- Sits on a servo motor's shaft and drives the gear for a robot's last wrist axis.
- All lengths in mm from the motor's mounting face.
- Shaft: 24 diameter, ending at 50; 8 x 7 x 32 key, from 11 to 43; M8 thread 24 deep in its end. Its collar ends at 4.5.
- Driven gear: module 1.5, 81 teeth, from 18 to 34, on an axis 88.5 away.
- Two more gears turn on that same axis and mustn't be touched: 132 mm over the tips from 36 to 52, and 139.5 mm from 54 to 70.
- The pinion leaves with the motor through a 95 mm hole. End of the room: 84, screw head included.
- 9 Nm steady, 20 Nm peak, up to 7,000 rpm, in oil.
- 800 a year.

With the axes 88.5 apart and 81 teeth on the gear, module 1.5 leaves 37 teeth here. At 20 Nm they carry 20 / 0.02775 = 720 N. The speed and the steady running ask for hard flanks, so the piece is 16MnCr5, turned, hobbed and case-hardened.

The two neighbouring gears shape the rest. Beside the first, 22.5 mm are free from the pinion's axis, and the hub's radius is 20. Beside the larger one only 18.75 mm are free, so the nose drops to a radius of 16. Both clear by at least 2.5 mm.

The 24.02 mm socket is 45 deep and seats on the shaft's end. An M8 x 40 screw through the nose clamps it there, with 19 mm in the thread. Over the teeth it measures 58.5 mm, so it passes the 95 mm hole easily.

The model, in build123d:

```python
"""A6 pinion. Its mouth is at z = 0, 5 mm from the motor's mounting face; +z runs away from the motor."""

import math
from collections import namedtuple
from functools import partial
from build123d import *

EDGE = 0.5  # chamfer on turned corners
CLEARANCE = {3: 3.4, 4: 4.5, 5: 5.5, 6: 6.6, 8: 9, 10: 11, 12: 13.5, 16: 17.5, 20: 22, 24: 26}
PRESSURE_ANGLE = 20
MOTOR_PLATE_T = 16
GEAR_WIDTH = 16
SHIM = 2
Motor = namedtuple("Motor", "name flange body length cap cap_length plugs pilot circle screw flange_t shaft key bearing kg")
WRIST_MOTOR = Motor("AC servo motor 126 flange, 9 Nm (20 peak), up to 7000 rpm, 400 V, with 24 V brake and resolver", 126, 122, 205, 84, 38, ("Wrist power plug", "Signal plug"),
                    95, 145, 8, 12, (24, 50), (8, 7, 32), (30, 62, 16), (3.5, 2, 1, 2.3, 1, 0.3))
WRIST_PINION = (1.5, 37)
BACKLASH = 0.12
CLOSE = 0.02
KEY_DEPTH = {4: (2.5, 1.8), 5: (3, 2.3), 8: (4, 3.3), 10: (5, 3.3)}  # DIN 6885: in the shaft, in the hub
LOW_KEY_DEPTH = (1.9, 1.2)
Z = Vector(0, 0, 1)


def polar(r, angle):
    return r * math.cos(math.radians(angle)), r * math.sin(math.radians(angle))


def spun(profile, plane=Plane.XY):
    """A body of revolution about the plane's normal from (radius, height) or (radius, height, corner radius)."""
    with BuildPart(mode=Mode.PRIVATE) as part:
        with BuildSketch(Plane.XZ) as sketch:
            Polygon(*[p[:2] for p in profile], align=None)
            for r, z, radius in (p for p in profile if len(p) == 3):
                fillet(sketch.vertices().sort_by_distance((r, z, 0))[0], radius)
        revolve(axis=Axis.Z)
    return plane.location * part.part.solid()


def tube(outer, inner, z0, z1, plane=Plane.XY):
    return spun([(inner / 2, z0), (outer / 2, z0), (outer / 2, z1), (inner / 2, z1)], plane)


def outline(corners, radius=0):
    """A flat face with rounded corners; a third number is that corner's own radius."""
    with BuildSketch(mode=Mode.PRIVATE) as sketch:
        Polygon(*[c[:2] for c in corners], align=None)
        for c in corners:
            if r := c[2] if len(c) == 3 else radius:
                fillet(sketch.vertices().sort_by_distance((*c[:2], 0))[0], r)
    face = sketch.sketch.face()
    return face if face.normal_at().Z > 0 else -face


def box_outline(u0, u1, v0, v1, radius=0):
    return outline([(u0, v0), (u1, v0), (u1, v1), (u0, v1)], radius)


def prism(face, z0, z1, plane=Plane.XY):
    return plane.location * Solid.extrude(Pos(0, 0, z0) * face, Z * (z1 - z0))


def cut(*tools):
    add(list(tools), mode=Mode.SUBTRACT)


Round = namedtuple("Round", "outside inside grooves recesses square", defaults=((), (), (), ()))


def length_of(shape):
    return sum(length for _, length in shape.outside)


def contour(steps, way, square=()):
    """(radius, z) along the steps, with their free corners chamfered; way is 1 outside and -1 inside."""
    points, z = [], 0
    for k, (d, length) in enumerate(steps):
        ends = []
        for j, at in ((k - 1, z), (k + 1, z + length)):
            drop = way * (d - steps[j][0]) / 2 if 0 <= j < len(steps) else 2 * EDGE
            ends.append(EDGE if d and drop >= 2 * EDGE and at not in square else 0)
        points += [(d / 2 - way * ends[0], z)] * bool(ends[0]) + [(d / 2, z + ends[0]), (d / 2, z + length - ends[1])] + [(d / 2 - way * ends[1], z + length)] * bool(ends[1])
        z += length
    return points


def turned(shape):
    """Revolves the shape into the part that is being built."""
    inside = list(shape.inside)
    if (rest := length_of(shape) - sum(length for _, length in inside)) > 1e-6:
        inside.append((0, rest))
    add(spun(contour(shape.outside, 1, shape.square) + contour(inside, -1, shape.square)[::-1]))
    for d, z, width in shape.grooves:
        cut(tube(d + 20, d, z, z + width))
    for d, z, width in shape.recesses:
        cut(tube(d, 0, z, z + width))


def half_tooth(module, teeth, backlash, r):
    """Half the angle of an involute tooth at this radius."""
    pitch, angle = module * teeth / 2, math.radians(PRESSURE_ANGLE)
    lean = math.acos(min(pitch * math.cos(angle) / r, 1))
    return math.degrees((math.pi * module / 2 - backlash) / 2 / pitch + math.tan(angle) - angle - math.tan(lean) + lean)


def gear_outline(module, teeth, backlash=BACKLASH):
    """Involute teeth, the first on +x."""
    pitch, half = module * teeth / 2, partial(half_tooth, module, teeth, backlash)
    root, tip = pitch - 1.25 * module, pitch + module
    foot = max(pitch * math.cos(math.radians(PRESSURE_ANGLE)), root)
    radii = [foot, (foot + tip) / 2, tip]
    edges = []
    for k in range(teeth):
        a = 360 * k / teeth
        up, down = [polar(r, a - half(r)) for r in radii], [polar(r, a + half(r)) for r in radii[::-1]]
        edges += [Edge.make_three_point_arc(*up), Edge.make_line(up[-1], down[0]), Edge.make_three_point_arc(*down)]
        if root < foot:
            edges += [Edge.make_line(polar(root, a - half(foot)), up[0]), Edge.make_line(down[-1], polar(root, a + half(foot)))]
        edges.append(Edge.make_line(polar(root, a + half(foot)), polar(root, a + 360 / teeth - half(foot))))
    face = Face(Wire(edges))
    return face if face.normal_at().Z > 0 else -face


def hob(module, teeth, z0, z1, backlash=BACKLASH):
    cut(tube(module * (teeth + 4), 0, z0, z1) - prism(gear_outline(module, teeth, backlash), z0 - 1, z1 + 1))


def tip_d(module, teeth):
    return module * (teeth + 2)


def keyway_reach(bore, key, low=False):
    return bore / 2 + (LOW_KEY_DEPTH if low else KEY_DEPTH[key])[1]


def keyway(bore, key, z0, z1, low=False):
    cut(prism(box_outline(0, keyway_reach(bore, key, low), -key / 2, key / 2), z0, z1))


PINION_AT = 5  # a pinion's mouth, just clear of the collar on the motor's shaft; a centre screw clamps its web to the shaft's end
WRIST_LEVELS = {axis: SHIM + k * (GEAR_WIDTH + SHIM) for k, axis in enumerate((6, 5, 4))}  # the face of each gear that looks at the motor, ahead of the 16 mm plate that carries the motor


def pinion_socket(m):
    return m.shaft[0] + CLOSE, m.shaft[1] - PINION_AT


def socket_keyway(m):
    bore, depth = pinion_socket(m)
    return bore, m.key[0], 0, depth - 4


WRIST_PINION_LENGTH = 66


def wrist_pinion_blank(axis):
    """Its nose is slim where it lies beside the larger of the two neighbouring gears."""
    (bore, depth), first = pinion_socket(WRIST_MOTOR), WRIST_LEVELS[axis] + MOTOR_PLATE_T - PINION_AT
    hub = [(40, depth + 2 - first - GEAR_WIDTH)] * (axis == 6)
    steps = [(40, first), (tip_d(*WRIST_PINION), GEAR_WIDTH), *hub]
    return Round([*steps, (32, WRIST_PINION_LENGTH - sum(length for _, length in steps))], [(bore, depth), (CLEARANCE[8], WRIST_PINION_LENGTH - depth)], square=(depth, WRIST_PINION_LENGTH))


axis = 6

shape = wrist_pinion_blank(axis)
with BuildPart() as part:
    turned(shape)
    keyway(*socket_keyway(WRIST_MOTOR))
    hob(*WRIST_PINION, shape.outside[0][1], shape.outside[0][1] + GEAR_WIDTH)

result = part.part
```
